- Drives the rod of a double-acting air cylinder; 6,000 a year.
- Datum: the piston's front face, which clamps against a 14.9 mm hub on the rod.
- Rod stud: M8 x 1.25, standing 11.9 mm past the datum.
- Bore: 25 H9, hard anodised and greased.
- Seal: round-crowned ring, 25 x 18 mm, 2.4 mm wide at its foot.
- The cylinder's rear closure is 21.6 mm behind the datum at rest. A knock can use 1.2 mm of that.
- Thrust 344 N at 0.7 MPa; proof pressure 1.05 MPa.
- No air may pass along the thread.
- It is tightened from behind while the rod is held.

A through thread would leak past the seal, so the thread is blind. It needs 14 mm of thread and a 16 mm drilling, more than the 12 mm sealing disc offers. A 16 mm boss behind the disc closes the hole and brings the length to 19.5 mm. That leaves 2.1 mm to the closure, more than the 1.2 mm overrun.

Two flats, 13 mm across and 5 mm long, give a spanner its grip on the boss.

The disc is 24.85 mm, 0.075 mm clear of the bore all round. Its groove has an 18 mm root and is 2.8 mm wide, which gives the seal 0.4 mm of side room.

6061-T6 keeps the moving mass low. Groove and thread are turned in one chucking, so they share an axis. The flats are milled, and the piece is anodised.

The model, in CadQuery:

```python
"""Piston."""

import math
import cadquery as cq

LEAD = 0.5  # lead-in chamfers
POINT = 140  # drill point angle
SIDES = (-1, 1)
STUD_D = 8
PISTON_D, PISTON_L, PISTON_GROOVE_D, PISTON_GROOVE_W = 24.85, 12, 18, 2.8
PISTON_GROOVE_AT = (PISTON_L - PISTON_GROOVE_W) / 2
PISTON_TAP = dict(d=STUD_D, core=6.8, mouth=8.6, length=14, depth=16)  # blind, so that no air passes the seal along the thread
BOSS_D, BOSS_L, BOSS_FLATS, BOSS_FLATS_L = 16, 7.5, 13, 5  # closes the thread, and takes a spanner


def point_length(d):
    return d / 2 / math.tan(math.radians(POINT / 2))


def turned(points):
    """A solid turned about z from the (radius, z) points of its profile."""
    return cq.Workplane("XZ").polyline(points).close().revolve(360, (0, 0), (0, 1))


def tapped_hole(d, core, mouth, length, depth):
    """The cutter of a blind tapped hole that runs from the origin toward +z."""
    return turned([(0, 0), (mouth / 2, 0), (d / 2, (mouth - d) / 2), (d / 2, length),
                   (core / 2, length), (core / 2, depth), (0, depth + point_length(core))])


def groove(r, root, at, width):
    """Points of a seal groove in a profile that runs toward +z."""
    return [(r, at), (root, at), (root, at + width), (r, at + width)]


r, boss, end = PISTON_D / 2, BOSS_D / 2, PISTON_L + BOSS_L
piston = (
    turned([(0, 0), (r - LEAD, 0), (r, LEAD), *groove(r, PISTON_GROOVE_D / 2, PISTON_GROOVE_AT, PISTON_GROOVE_W),
            (r, PISTON_L - LEAD), (r - LEAD, PISTON_L), (boss, PISTON_L), (boss, end - LEAD), (boss - LEAD, end), (0, end)])
    .cut(tapped_hole(**PISTON_TAP))
    .faces(">Z").workplane(origin=(0, 0, end))
    .pushPoints([(0, s * (BOSS_FLATS + BOSS_D) / 2) for s in SIDES])  # spanner flats
    .rect(BOSS_D, BOSS_D)
    .cutBlind(-BOSS_FLATS_L)
)

result = piston
```
